A tilting camera hangs in a yoke under a small quadcopter. This part is the lower half of the yoke's driven side, and holds the tilt motor's shaft still while the camera turns. Datum: the tilt axis, with x measured outward from the camera's middle.

- Yoke above: it ends 4.2 mm over the axis, with an upright slot of 13.1 x 1.8 mm between x 12.05 and 13.85. Its outer face is at x 15.3.
- Gear motor in the camera: 6 mm case, ending at x 11.6. A 2 mm shaft with a flat 0.5 mm above the axis runs on to x 14.2.
- Camera housing: end face at x 10.2. A lug on it, at radius 5.2 to 7.6, reaches x 12.2. With the camera level it hangs under the axis, 1.8 mm thick, its rear face straight below the axis. It must swing freely from 20° up to 90° down and be stopped at 93°.
- Peak motor torque: 0.025 N m.
- Assembly: it goes onto the shaft sideways, before the yoke comes down from above.
- 60,000 a year.

The shaft has to enter sideways and the yoke from above, so this half of the cheek is a piece of its own. PC-ABS, injection moulded in a two-plate mould, bonds well to the shaft and the yoke.

- It is a hollow shell 4.5 mm thick with a 10 mm radius and 1.3 mm walls. Its inner face stands 0.5 mm clear of the housing.
- A tongue of 13 x 1.7 mm rises 5 mm into the yoke's slot and gives the bond its area.
- A central boss of 8.2 mm has a D-shaped bore that grips 2.4 mm of shaft. The flat carries the torque with the adhesive. A wider mouth clears the motor's case.
- The hollow round the boss is the lug's track. A radial rib 1 mm thick crosses it at 93° and stops the camera. At peak torque the lug pushes with 25 N mm / 6.4 mm, about 4 N.
- The boss runs into the top wall, right under the tongue.

The model, in CadQuery:

```python
"""Drive cheek. The lower part of the yoke's thick cheek. The servo's shaft is bonded into it, and its tongue into the yoke.
The origin lies on the tilt axis in the camera's middle. Outward is -x here, the level lens looks toward -y, and z is up."""

import math
import cadquery as cq

WALL = 1.3
RIB_DRAFT = 0.6
TILT_DOWN = 90
CHEEK_R = 10
CHEEK_IN = 10.6
CHEEK_OUT = (13.5, -15.3)
CHEEK_SEAM = 4.2
DISC_D = 11
SERVO_D = 6
SERVO_X = (-11.6, 7.3)
SERVO_SHAFT = 2
TILT_RIB_T = 1
TILT_OVERRUN = 3


def at_x(x):
    return cq.Workplane("YZ", origin=(x, 0, 0))


def spread(length):
    """How far a drafted side moves over a length."""
    return length * math.tan(math.radians(RIB_DRAFT))


def cheek_outline(plane, inset):
    """The cheek's outline, drawn in by inset."""
    side, top = CHEEK_R - inset, CHEEK_SEAM - inset
    r = side - 0.1
    mid = 0.1 + r * math.sqrt(0.5)
    return (
        plane.moveTo(-side, top)
        .lineTo(-side, -0.1)
        .threePointArc((-mid, -mid), (-0.1, -side))
        .lineTo(0.1, -side)
        .threePointArc((mid, -mid), (side, -0.1))
        .lineTo(side, top)
        .close()
    )


def cheek_block(start, end, inset=0.0):
    """The cheek's outline from start to end along x; it narrows by the draft on its way."""
    first = cheek_outline(at_x(start), inset)
    last = cheek_outline(first.workplane(offset=end - start), inset + spread(abs(end - start)))
    return last.loft(ruled=True)


x0, x1 = CHEEK_OUT[1] + 0.1, -CHEEK_IN - 0.1
depth = x1 - (x0 + 1)

tongue = (
    cq.Workplane("XY", origin=(0, 0, CHEEK_SEAM - 0.5))
    .center((CHEEK_OUT[1] - CHEEK_IN) / 2, 0)
    .rect(-CHEEK_IN - CHEEK_OUT[1] - 3, 13)
    .extrude(5.5)
)
hub = at_x(x1).circle(CHEEK_SEAM - 0.1).extrude(-depth)
web = at_x(x1).center(0, (CHEEK_SEAM + 1.5) / 2).rect(3, CHEEK_SEAM - 2.5).extrude(-depth)

# the camera's stop
rib_length = CHEEK_R - CHEEK_SEAM
stop = (
    at_x(x1)
    .center(TILT_RIB_T / 2, (WALL - CHEEK_R - CHEEK_SEAM) / 2)
    .rect(TILT_RIB_T, rib_length)
    .workplane(offset=-depth)
    .rect(TILT_RIB_T + 2 * spread(depth), rib_length + 2 * spread(depth))
    .loft(ruled=True)
    .rotate((0, 0, 0), (1, 0, 0), TILT_DOWN + TILT_OVERRUN)
)

servo_seat = at_x(x1).circle((SERVO_D + 0.25) / 2).extrude(SERVO_X[0] - 0.2 - x1)

# the D-shaped hole for the servo's shaft
shaft_r = SERVO_SHAFT / 2 + 0.02
flat = SERVO_SHAFT / 4 + 0.02
half_flat = math.sqrt(shaft_r**2 - flat**2)
d_shaft = (
    at_x(x1)
    .moveTo(-half_flat, flat)
    .threePointArc((0, -shaft_r), (half_flat, flat))
    .close()
    .extrude(x0 + 0.9 - x1)
)

# the rim of the disc on its face
disc_rim = at_x(x0).circle((DISC_D + 1) / 2).circle((DISC_D - 1) / 2).extrude(0.25)

result = (
    cheek_block(x1, x0)
    .union(tongue)
    .cut(cheek_block(x1, x0 + WALL, WALL))
    .union(hub)
    .union(web)
    .union(stop)
    .cut(servo_seat)
    .cut(d_shaft)
    .cut(disc_rim)
)
```
